On a water monitor's tilt joint, this part closes the greased gear case and holds the joint's outer bearing, through which the water pushes outward with 3.1 kN at proof pressure. Measured outward from the case's face, the bearing (30 x 62 x 16 mm) lies from -6 to 10 mm; the case has an 80 mm bore, free to -10 mm, where a circlip turns, and four M5 threads on a 45 mm radius, at 55, 125, 235 and 305°, in a face 100 mm across. Hose water must stay out and grease in, and 40 are needed a year.

The thrust runs from the bearing's outer ring into this cap and on to its screws, so I make bearing seat and lid one piece, turned from 6061 bar. The seat is bored 0.02 mm tight and ends in a shoulder 4 mm wide: 3.1 kN on 729 mm² is 4.3 MPa. Behind it the end is closed, 4.5 mm thick, so the outside needs no shaft seal. The bearing stands out of the case, which gives the cap its domed middle, 74 mm across with 6 mm of wall round the ring. An 80 mm spigot reaches 6 mm into the case, 4 mm short of the circlip, centres the bearing and carries an O-ring. The 6 mm flange takes four M5 screws, at 0.8 kN each, whose heads clear the dome.

The model, in build123d:

```python
"""Tilt cap."""

import math
from build123d import *

HUG = 0.02
GROOVE_W = 2.8
GROOVE_DEEP = 1.6
THRUST = (50, 80, 16)
TRUNNION = (30, 62, 16)
CASE_D = 100
TIE_R, TIE_ANGLE = 45, 55
TIES = [(sx * TIE_R * math.cos(math.radians(TIE_ANGLE)), sy * TIE_R * math.sin(math.radians(TIE_ANGLE))) for sx in (1, -1) for sy in (1, -1)]
PAD_X = -35
TILT_CASE_H = 52
TILT_CASE_X = PAD_X - TILT_CASE_H
TRUNNION_X, CAP_T, CAP_GROOVE = TILT_CASE_X - 10, 6, 2  # TRUNNION_X: the bearing's outer end, along the joint's axis
CUT = Mode.SUBTRACT


def rod(d, z0, z1, at=((0, 0),), on=Plane.XY, mode=Mode.ADD):
    """Round bosses, or holes, from z0 to z1 along the plane's normal."""
    with Locations(*[on.location * Pos(x, y, (z0 + z1) / 2) for x, y in at]):
        Cylinder(d / 2, abs(z1 - z0), mode=mode)


def outline(points, radius=0):
    with BuildSketch() as shape:
        with BuildLine():
            Polyline(*points, close=True)
        make_face()
        if radius:
            fillet(shape.vertices(), radius)
    face = shape.sketch.face()
    return face if face.normal_at().Z > 0 else -face


def turned(start, outside, inside=(), lead=0.5):
    """Half section about z. outside, inside: (diameter, z where it ends), or (diameter, z, diameter there) for a cone; diameter 0 is solid. lead chamfers both ends."""
    def run(steps, way):
        points, z = [], start
        for d, end, *cone in steps:
            points += [(d / 2, z), ((cone or [d])[0] / 2, end)]
            z = end
        (r0, z0), (r1, z1) = points[0], points[-1]
        if lead and r0 and r0 == points[1][0]:
            points[:1] = [(r0 - way * lead, z0), (r0, z0 + lead)]
        if lead and r1 and r1 == points[-2][0]:
            points[-1:] = [(r1, z1 - lead), (r1 - way * lead, z1)]
        return [p for p, q in zip(points, [None] + points) if p != q]

    return Plane.XZ * outline(run(outside, 1) + run(inside or [(0, outside[-1][1])], -1)[::-1])


def o_groove(d, z, end, land=None):
    """Steps of a spigot that ends at end, with an O-ring's groove from z, for a bore of d."""
    return [(land or d - 0.1, z), (d - 2 * GROOVE_DEEP, z + GROOVE_W), (land or d - 0.1, end)]


shoulder = TILT_CASE_X - TRUNNION_X
with BuildPart() as cap:
    revolve(turned(shoulder - TRUNNION[2], [*o_groove(THRUST[1], -CAP_GROOVE - GROOVE_W, 0, THRUST[1] - 0.05), (CASE_D, CAP_T), (74, shoulder + 2), (74, shoulder + 6, 62)],
                   [(TRUNNION[1] - HUG, shoulder), (54, shoulder + 1.5), (0, shoulder + 6)]), Axis.Z)
    rod(5.5, 0, CAP_T, TIES, mode=CUT)

result = cap.part
```
